- Stiffens the flat end plate of a drum-shaped underwater hull from inside, so that the plate stays flat under 2 bar from outside.
- The plate is aluminium, 15.88 mm thick. The drum's shell stands square on it, 804 mm in inside diameter, 7.94 mm thick and 286 mm long.
- The stiffener stands on a chord 120 mm from the plate's centre and runs from shell to shell. Its share of the pressure is about 39 kN, spread along it.
- Electronics leave a lane from 111 to 131 mm from the centre.
- Cables cross 145 mm above the plate, out to 350 mm from the lane's middle. Nearer the shell, the height is free.
- A tight seam and a 2.5 mm leak-sensing cable run round the corner of plate and shell, and must pass.
- Dry room; four a year.

A beam on edge suits a 20 mm lane, so I cut the rib by laser from 9.53 mm 6061-T6 plate and weld it to plate and shell. It is 764.4 mm long and 140 mm high in the middle, just under the cables.

If its ends only rested, 39 kN over 764 mm would bend it with 3.7 kN m. With the plate as its flange, that makes about 75 MPa at the free edge, which is away from the welds.

The ends do more than rest, and would push hard on one spot of the thin shell. So each end sweeps up into a horn that reaches 210 mm up the shell and thins to 6 mm at its tip, which lets the stiffness fade out. The rib drops to about 99 mm before each horn.

A cope of 16 mm radius at each bottom corner clears the seam and the sensing cable. Five 60 mm holes save about 0.4 kg. The 75 MPa is worked out through the middle one.

CAD program (FreeCAD, mm):

```python
"""Back rib. Stands on edge on the inside of the back plate. Each end is welded to the shell, and tapers out up it.
Drawn lying flat: x runs along the rib from its middle, y up from the plate's inner face, and z through the thickness from one side."""

import math
import FreeCAD as App
import Part
from FreeCAD import Vector

PLATE_8 = 7.94
PLATE_10 = 9.53
HULL_D = 820
HULL_WALL = PLATE_8
BACK_RIB_Y, BACK_RIB_TOP, BACK_RIB_H = 120, 286, 140  # two ribs keep the plate flat and run out up the shell: at 2 bar 70 MPa beside their welds, 45 in the shell's seam
BACK_RIB_SADDLE, BACK_RIB_HORN, BACK_RIB_NOSE, BACK_RIB_COPE = (340, 85), 210, 6, 16  # the cope passes the shell's seam and the leak sensor's cable
BACK_RIB_HOLE, BACK_RIB_HOLE_Y, BACK_RIB_HOLE_PITCH, BACK_RIB_HOLES = 60, 60, 90, 5  # lightening holes


def rounded(*corners):
    """A flat outline through corners (x, y), or (x, y, radius) where they are round."""
    points = [Vector(c[0], c[1], 0) for c in corners]
    arcs = []
    for i, corner in enumerate(corners):
        p = points[i]
        if len(corner) == 2:
            arcs.append((p, None, p))
            continue
        radius = corner[2]
        a = (points[i - 1] - p).normalize()
        b = (points[(i + 1) % len(points)] - p).normalize()
        half = a.getAngle(b) / 2
        setback = radius / math.tan(half)
        middle = p + (a + b).normalize() * (radius / math.sin(half) - radius)
        arcs.append((p + a * setback, middle, p + b * setback))
    edges = []
    for i, (start, middle, finish) in enumerate(arcs):
        edges.append(Part.LineSegment(arcs[i - 1][2], start).toShape())
        if middle is not None:
            edges.append(Part.Arc(start, middle, finish).toShape())
    return Part.Face(Part.Wire(edges))


end = math.floor(10 * math.sqrt((HULL_D / 2 - HULL_WALL) ** 2 - (BACK_RIB_Y + PLATE_10 / 2) ** 2)) / 10
side = [(end, 0), (end, BACK_RIB_HORN), (end - BACK_RIB_NOSE, BACK_RIB_HORN), (*BACK_RIB_SADDLE, 60), (BACK_RIB_TOP / 2, BACK_RIB_H, 60)]
rib = rounded(*side, *[(-x, *rest) for x, *rest in side[::-1]]).extrude(Vector(0, 0, PLATE_10))

cuts = [Part.makeCylinder(BACK_RIB_COPE, PLATE_10 + 2, Vector(x, 0, -1)) for x in (-end, end)]
for i in range(BACK_RIB_HOLES):
    x = (i - (BACK_RIB_HOLES - 1) / 2) * BACK_RIB_HOLE_PITCH
    cuts.append(Part.makeCylinder(BACK_RIB_HOLE / 2, PLATE_10 + 2, Vector(x, BACK_RIB_HOLE_Y, -1)))

result = rib.cut(cuts)
Part.show(result)
```
